The outer half of a drone arm's fold joint. Datum: joint face and arm axis; x outboard, y across, z up.

- Arm tube: 40 mm outside, from x = 14. A 3 mm pin from +y at x = 39 sets its angle.
- Pivot: x = 0, z = -10, in a bush 10 mm outside and 12 long.
- The fork's slot spans y = -8.5 to 6.5 and is 10.3 deep. It also holds two 1 mm linings, 20 across, and a 1.5 mm plate. The fork's ears have 10 mm radius noses.
- Union nut: M50 x 1.5 from x = 8 to 20, then bored 50.2 to x = 25, over a 47 x 1.5 O-ring.
- Lead liner: 14.9 outside, flange 19 x 1.8, at z = 11.
- Pinch ring: bore 42.65, x = 54 to 66.
- Lift gives 127 N m, closing the top. Folds 90° down onto a 45° stop under the pivot.
- Outdoors; 600 a year.

Most of this part is round about the arm, so it is turned from 7075 bar; the knuckle and reliefs are then milled. The thread and the narrow knuckle carry the flight moment, which justifies the stronger alloy.

The knuckle is 11 mm wide. With two linings and the plate it fills 14.5 of the slot's 15 mm, leaving 0.5 mm of brake travel. Reliefs 10.3 mm deep on both sides clear the fork's noses. Above the pivot, the flat end face takes the push from lift: at 34 mm from pin to top edge, 127 N m gives about 3.7 kN. Below it, a 45° mitre is the folded stop.

The tube socket is bored 40.1 mm for adhesive and is 52 mm deep. Its last 12 mm is only 1.25 mm thick and slit underneath, so the pinch ring can close it on the tube. The O-ring groove lies just beyond the thread, under the nut's plain mouth.

CAD program (CadQuery, mm):

```python
"""Hinge tongue."""

import cadquery as cq

TUBE_D = 40
KEY_D = 3
KEY_L = 4
KEY_BACK = 25
BOND_PLAY = 0.1
LEAD_IN = 0.5
SLIT, SAW_R = 1.5, 31.5
SLEEVE_D, SLEEVE_END_D, LAND_D = 45, 42.6, 48
TONGUE_L = 66
SOCKET_START = 14
PIN_DROP = 10
BUSH_D = 10
KNUCKLE_R, KNUCKLE_ROOM, ROOM_TOP, TONGUE_W = 10, 10.3, 2.6, 11
MITRE_TO = LAND_D / 2 + 2 - PIN_DROP
LEAD_Z = 11
LEAD_BORE = 15
LINER_FLANGE = (19, 1.8)
LINER_SUNK = 0.2
THREAD_D = 50
THREAD_FROM = 10
SWELL_TO = 28
ORING_AT = 22.5
ORING_GROOVE = 2
ORING_DEPTH = 1.15
RING_L = 12
SLEEVE_SLIT = 20

PIVOT = cq.Workplane("ZX", origin=(0, TONGUE_W / 2, -PIN_DROP))
RELIEFS = ((-LAND_D, -TONGUE_W / 2), (TONGUE_W / 2, LAND_D))
TONGUE_KEY = cq.Workplane("ZX", origin=(SOCKET_START + KEY_BACK, SLEEVE_D / 2, 0))


def tongue_section(edge=0.3):
    socket, sleeve, sleeve_end = (TUBE_D + BOND_PLAY) / 2, SLEEVE_D / 2, SLEEVE_END_D / 2
    ring = TONGUE_L - RING_L
    return cq.Workplane("XY").polyline([
        (-KNUCKLE_R, 0),
        (-KNUCKLE_R, LAND_D / 2),
        (THREAD_FROM, LAND_D / 2),
        (THREAD_FROM + 1, THREAD_D / 2),
        (SWELL_TO, THREAD_D / 2),
        (SWELL_TO + 3, sleeve),
        (ring - edge, sleeve),
        (ring, sleeve - edge),
        (ring, sleeve_end),
        (TONGUE_L - edge, sleeve_end),
        (TONGUE_L, sleeve_end - edge),
        (TONGUE_L, socket + LEAD_IN),
        (TONGUE_L - LEAD_IN, socket),
        (SOCKET_START, socket),
        (SOCKET_START, 0),
    ]).close()


def beyond_knuckle():
    """Side view of what is cut away past the joint's plane, round the knuckle and down to the mitre."""
    under, foot = -PIN_DROP - KNUCKLE_R, -PIN_DROP - MITRE_TO
    return (
        cq.Workplane("XZ")
        .moveTo(0, LAND_D)
        .lineTo(0, KNUCKLE_R - PIN_DROP)
        .threePointArc((-KNUCKLE_R, -PIN_DROP), (0, under))
        .lineTo(KNUCKLE_R, under)
        .lineTo(MITRE_TO, foot)
        .lineTo(-2 * KNUCKLE_R, foot)
        .lineTo(-2 * KNUCKLE_R, LAND_D)
        .close()
    )


def knuckle_rooms():
    """The rooms, each between two places across the arm, in which the other half turns."""
    height = LAND_D - PIN_DROP
    return (
        cq.Workplane("YZ", origin=(KNUCKLE_ROOM, 0, 0))
        .pushPoints([((a + b) / 2, ROOM_TOP - height / 2) for a, b in RELIEFS])
        .rect(LAND_D - TONGUE_W / 2, height)
        .extrude(-(KNUCKLE_ROOM + KNUCKLE_R))
        .edges("|X")
        .fillet(ROOM_TOP)
    )


def liner_seat():
    """The leads' way through one half, from its face."""
    face = cq.Workplane("YZ", origin=(0, 0, LEAD_Z))
    flange = face.circle(LINER_FLANGE[0] / 2 + BOND_PLAY).extrude(LINER_FLANGE[1] + LINER_SUNK)
    return cq.Workplane("YZ", origin=(0, 0, LEAD_Z)).circle(LEAD_BORE / 2).extrude(SOCKET_START).union(flange)


def sleeve_slit(end):
    """The saw's path up into the underside of a sleeve, from its end."""
    return (
        cq.Workplane("XZ")
        .moveTo(end, -TUBE_D / 2 + 2 - SAW_R)
        .slot2D(2 * (SLEEVE_SLIT - 10) + 2 * SAW_R, 2 * SAW_R)
    )


oring_groove = (
    cq.Workplane("XY")
    .moveTo(ORING_AT, THREAD_D / 2)
    .rect(ORING_GROOVE, 2 * ORING_DEPTH)
    .revolve(360, (0, 0, 0), (1, 0, 0))
)

tongue = (
    tongue_section()
    .revolve(360, (0, 0, 0), (1, 0, 0))
    .cut(beyond_knuckle().extrude(LAND_D, both=True))
    .cut(knuckle_rooms())
    .cut(liner_seat())
    .cut(oring_groove)
    .copyWorkplane(PIVOT)
    .cskHole(BUSH_D, BUSH_D + 2 * 0.3, 90, depth=TONGUE_W)
    .copyWorkplane(TONGUE_KEY)
    .hole(KEY_D, 2 * KEY_L)
    .cut(sleeve_slit(TONGUE_L).extrude(SLIT / 2, both=True))
)

result = tongue
```
